- Body of an AC servo motor, 5,000 a year. Datum: mounting face z = 0, shaft toward +z, y up.
- Machine: spigot 95 j6 x 3; four M8 screws with 14.8 mm washers, put in from behind, on a 115 circle at 45 degrees.
- Front bearing 52 x 15, rear face at z = -29.5, loaded with 940 N. A carrier screwed in at M54 x 1, z = -5.5 to -10.5, clamps it.
- Steel stator, 86.1 diameter, z = -43 to -123, 15 N m. A 3 mm pin enters its notch at 315 degrees, z = -50. Its end turns, 83.4 across, reach z = -33.2; three pegs at radius 39.6 reach -29.8.
- Rear shield at z = -144.5: spigot 87 x 7 with O-ring, four M4 screws at (±41, ±25.5), 3 mm dowel at (23, -42).
- Sheds about 137 W, runs to 100 °C, IP65. Stay within 110 mm square.

One casting joins flange and body, so there is no joint between these two to seal. A356 is gravity die cast and used in temper T6, which suits the thick corner lobes.

The flange is 98 mm square and 9 mm thick. Concave channels run back from its corners, so the M8 screws and washers go in straight from behind. Over the stator the wall is at least about 4.6 mm. The outside narrows by half a degree toward the rear, as draft.

The stator shrinks into an 86 mm seat against a shoulder at z = -43. At 100 °C most of its 0.1 mm grip is gone, so a reamed 2.98 mm hole holds the pin tight, which takes the torque and shuts the wall.

The bearing hub, 62 mm across, ends at z = -32, 1.2 mm from the end turns. The front wall is 5 mm thick with five ribs. Bearing bore and thread are turned from the front, stator seat and shield joint from the rear.

The part in build123d (millimetres):

```python
"""Housing."""

import functools
import math
from build123d import *

FLANGE, FLANGE_T, FLANGE_R = 98, 9, 8
SPIGOT_D, SPIGOT_H = 95, 3
BOLT_CIRCLE = 115
BOLT_HOLE = 9
BOLT_SEAT = 15.4
RECESS_D, RECESS_FLOOR_D, RECESS_FLOOR = 86, 78, -5.5
FACE_RIB_ANGLES, FACE_RIB_FROM, FACE_RIB_W, FACE_RIB_TOP = (0, 45, 90, 135, 180), 29, 3, -2.5
HOUSING_STOCK = 1
BODY_END = -144.5
BODY_DRAFT = 0.5
CORE_DRAFT = 0.75
CROWN, CROWN_R = 48.6, 260  # the four crowned sides, at the flange
CHANNEL_AT, CHANNEL_R, LOBE_R = 59.5, 10.3, 2.2  # the corner channels, at the flange
NECK_FILLET = 2.5
SPOT_D, SPOT_AT = 6.5, (-46.3, 27.6, -25)
TIE_X = 41
TIE_Y = 25.5
TIE_THREAD = 4
TIE_DEPTH = 13
DOWEL_AT, DOWEL_D, DOWEL_L, DOWEL_IN = (23, -42), 3, 8, 5.5  # off centre, so that the shield goes on one way only
FRONT_WALL = -10.5
ROOM_D, ROOM_END = 84, -32.4  # round the front end turns
JOINT_D = 87
JOINT_L = 7
FRONT_BEARING = (25, 33.6, 52, 15)  # 6205, fitted and changed from the front: bore, inner ring, outside, width
FRONT_BEARING_Z = -29.5
FRONT_HUB_D = 62
FRONT_HUB_BORE = 45
FRONT_HUB_END = -32
CARRIER_THREAD = 54
CARRIER_THREAD_L = 5
RELIEF_D = 54.4
RELIEF_W = 1.6
RING_LEAD = 0.7
BARREL_D = 23
SHEET, SHEETS = 0.5, 160
STACK, STACK_FRONT = SHEET * SHEETS, -43
STACK_REAR = STACK_FRONT - STACK
STATOR_D = 86
NOTCH_ANGLE = 315
NOTCH_FLOOR = 41
STATOR_PIN_Z = -50
STATOR_PIN_HOLE = DOWEL_D - 0.02  # reamed tight, so that the pin stays in and shuts the wall
DIAGONALS = (45, 135, 225, 315)
TIES = [(sx * TIE_X, sy * TIE_Y) for sx in (1, -1) for sy in (1, -1)]
BOTTOM = (Align.CENTER, Align.CENTER, Align.MIN)
TOP = (Align.CENTER, Align.CENTER, Align.MAX)


def polar(radius, angle):
    return radius * math.cos(math.radians(angle)), radius * math.sin(math.radians(angle))


def lean(length, angle):
    return abs(length) * math.tan(math.radians(angle))


def outline(points, plane=Plane.XZ):
    """A closed sketch through (u, v) or (u, v, corner radius); on the XZ plane it is a half section to revolve."""
    with BuildSketch(plane) as sketch:
        with BuildLine():
            Polyline(*[p[:2] for p in points], close=True)
        make_face()
        for u, v, radius in (p for p in points if len(p) == 3):
            fillet(sketch.vertices().sort_by_distance((u, v, 0))[0], radius)
    return sketch.sketch


def tapped(size, pitch, depth):
    """Half section of a blind tapped hole from z = 0 down: countersink, thread, core hole and drill point."""
    r, core, end = size / 2, (size - pitch) / 2, -depth - 2 * pitch
    return outline([(0, 0), (r + 0.2, 0), (r, -0.2), (r, -depth), (core, -depth), (core, end), (0, end - lean(core, 20))])


def revolved(sketch):
    return Solid.revolve(sketch.face(), 360, Axis.Z)


def rearward(section, to, draft):
    """A section that is symmetric in x, drawn out to z = to with draft."""
    face = section.face()
    z = face.center().Z
    return Solid.extrude_taper(face, (0, 0, z - to), draft).rotate(Axis((0, 0, z), (0, 1, 0)), 180)


BOLTS = [polar(BOLT_CIRCLE / 2, a) for a in DIAGONALS]
PITCH = {2.5: 0.45, 3: 0.5, 4: 0.7, 6: 1, 8: 1.25, BARREL_D: 1, CARRIER_THREAD: 1}


def body_section(z):
    """Four crowned sides and four corner channels; the draft takes it in toward the rear."""
    less = lean(z + FLANGE_T, BODY_DRAFT)
    with BuildSketch(Plane.XY.offset(z)) as section:
        Rectangle(2 * FLANGE, 2 * FLANGE)
        for angle in (0, 90, 180, 270):
            with Locations(polar(CROWN - CROWN_R, angle)):
                Circle(CROWN_R - less, mode=Mode.INTERSECT)
        with PolarLocations(CHANNEL_AT, 4, 45):
            Circle(CHANNEL_R + less, mode=Mode.SUBTRACT)
        fillet(section.vertices(), LOBE_R - less)
    return section.sketch


@functools.cache
def housing_casting():
    """The housing as it leaves the die, with its machining stock."""
    stock = HOUSING_STOCK
    end, top = BODY_END - stock, SPIGOT_H + stock
    mouth, bearing, shoulder = STATOR_D / 2 - 0.5, FRONT_BEARING[2] / 2 - stock, FRONT_HUB_BORE / 2 - stock
    with BuildPart() as casting:
        with BuildSketch(Plane.XY.offset(stock)):
            Circle(FLANGE)
        extrude(amount=-FLANGE_T - stock)
        add(rearward(body_section(-FLANGE_T), end, BODY_DRAFT))
        fillet([e for e in casting.edges().filter_by_position(Axis.Z, -FLANGE_T - 0.01, -FLANGE_T + 0.01) if e.length < FLANGE], NECK_FILLET)
        with BuildSketch(Plane.XY.offset(stock)):
            RectangleRounded(FLANGE, FLANGE, FLANGE_R)
        flange = extrude(amount=-FLANGE_T - NECK_FILLET - 2 * stock, taper=1, mode=Mode.PRIVATE)
        with Locations((0, 0, stock)):
            waste = Cylinder(FLANGE + 1, FLANGE_T + NECK_FILLET + 2 * stock, align=TOP, mode=Mode.PRIVATE)
        add(waste - flange, mode=Mode.SUBTRACT)
        with Locations(*[(x, y, -FLANGE_T) for x, y in BOLTS]):  # flat seats for the washers
            Cone(BOLT_SEAT / 2 + 0.2, BOLT_SEAT / 2, NECK_FILLET + 1, align=TOP, mode=Mode.SUBTRACT)
        revolve(outline([(0, 0), (SPIGOT_D / 2 + stock + 0.2, 0), (SPIGOT_D / 2 + stock, top), (0, top)]), Axis.Z)
        # the dished front face with its ribs
        revolve(outline([(0, top), (0, RECESS_FLOOR), (RECESS_FLOOR_D / 2, RECESS_FLOOR, 2), (RECESS_D / 2, top)]), Axis.Z, mode=Mode.SUBTRACT)
        with BuildSketch(Plane.XY.offset(RECESS_FLOOR - 0.5)):
            with Locations(*[Location(polar(FACE_RIB_FROM, a), a) for a in FACE_RIB_ANGLES]):
                Rectangle(RECESS_D / 2 - FACE_RIB_FROM, FACE_RIB_W + 0.5, align=(Align.MIN, Align.CENTER))
        extrude(amount=FACE_RIB_TOP - RECESS_FLOOR + 0.5, taper=5)
        # the stator's room, with the bearing hub standing in it
        revolve(outline([(0, end), (0, FRONT_HUB_END), (FRONT_HUB_D / 2, FRONT_HUB_END), (FRONT_HUB_D / 2 + 0.6, FRONT_WALL, 1.5),
                         (mouth - lean(end - FRONT_WALL, CORE_DRAFT), FRONT_WALL, 2), (mouth, end)]), Axis.Z, mode=Mode.SUBTRACT)
        floor = FRONT_BEARING_Z + stock
        revolve(outline([(0, FRONT_HUB_END), (shoulder - 0.2, FRONT_HUB_END), (shoulder, floor), (bearing - 0.5, floor, 1.5),
                         (bearing + 0.1, RECESS_FLOOR), (0, RECESS_FLOOR)]), Axis.Z, mode=Mode.SUBTRACT)
    return casting.part


THREAD_END = RECESS_FLOOR - CARRIER_THREAD_L
RELIEF_END = THREAD_END - RELIEF_W
CARRIER_SEAT = [(CARRIER_THREAD / 2 + 0.3, RECESS_FLOOR), (CARRIER_THREAD / 2, RECESS_FLOOR - 0.3), (CARRIER_THREAD / 2, THREAD_END),
                (RELIEF_D / 2, THREAD_END), (RELIEF_D / 2, RELIEF_END)]
FRONT_BEARING_BORE = [(FRONT_BEARING[2] / 2 + 0.5, RELIEF_END), (FRONT_BEARING[2] / 2, RELIEF_END - 0.8), (FRONT_BEARING[2] / 2, FRONT_BEARING_Z),
                      (FRONT_HUB_BORE / 2, FRONT_BEARING_Z), (FRONT_HUB_BORE / 2, FRONT_HUB_END)]
STATOR_SEAT = [(JOINT_D / 2 + RING_LEAD, BODY_END), (JOINT_D / 2, BODY_END + 1.9), (JOINT_D / 2, BODY_END + JOINT_L + 1),
               (STATOR_D / 2 + 0.25, BODY_END + JOINT_L + 2), (STATOR_D / 2 + 0.25, STACK_REAR - 2), (STATOR_D / 2, STACK_REAR - 1),
               (STATOR_D / 2, STACK_FRONT - 2.2), (STATOR_D / 2 + 0.4, STACK_FRONT - 1.2), (STATOR_D / 2 + 0.4, STACK_FRONT)]
ROOM = [(ROOM_D / 2, STACK_FRONT), (ROOM_D / 2, ROOM_END), (ROOM_D / 2 - 1.5, ROOM_END + 0.2)]
SPIGOT_FACE = [(SPIGOT_D / 2 - 0.5, SPIGOT_H), (SPIGOT_D / 2, SPIGOT_H - 0.5), (SPIGOT_D / 2, 0)]
STATOR_PIN_PLANE = Plane((*polar(NOTCH_FLOOR, NOTCH_ANGLE), STATOR_PIN_Z), x_dir=(0, 0, 1), z_dir=(*polar(1, NOTCH_ANGLE), 0))

with BuildPart() as housing:
    add(housing_casting())
    revolve(outline([(0, 5), (0, SPIGOT_H), *SPIGOT_FACE, (FLANGE, 0), (FLANGE, 5)]), Axis.Z, mode=Mode.SUBTRACT)
    revolve(outline([(0, RECESS_FLOOR), *CARRIER_SEAT, *FRONT_BEARING_BORE, (0, FRONT_HUB_END)]), Axis.Z, mode=Mode.SUBTRACT)
    revolve(outline([(0, ROOM[-1][1]), *ROOM[::-1], *STATOR_SEAT[::-1], (FLANGE, BODY_END), (FLANGE, BODY_END - 2), (0, BODY_END - 2)]),
            Axis.Z, mode=Mode.SUBTRACT)
    with Locations(*BOLTS):
        Cylinder(BOLT_HOLE / 2, 2 * FLANGE_T, mode=Mode.SUBTRACT)
    with Locations(*[Location((x, y, BODY_END), (180, 0, 0)) for x, y in TIES]):
        add(revolved(tapped(TIE_THREAD, PITCH[4], TIE_DEPTH)), mode=Mode.SUBTRACT)
    with Locations((*DOWEL_AT, BODY_END)):
        Cylinder(DOWEL_D / 2, DOWEL_IN, align=BOTTOM, mode=Mode.SUBTRACT)
    with Locations(STATOR_PIN_PLANE):
        Cylinder(STATOR_PIN_HOLE / 2, DOWEL_L + 1, align=BOTTOM, mode=Mode.SUBTRACT)
    with Locations(Plane(SPOT_AT, z_dir=(-1, 0, 0))):
        Cylinder(SPOT_D / 2, 3, align=BOTTOM, mode=Mode.SUBTRACT)

result = housing.part
```
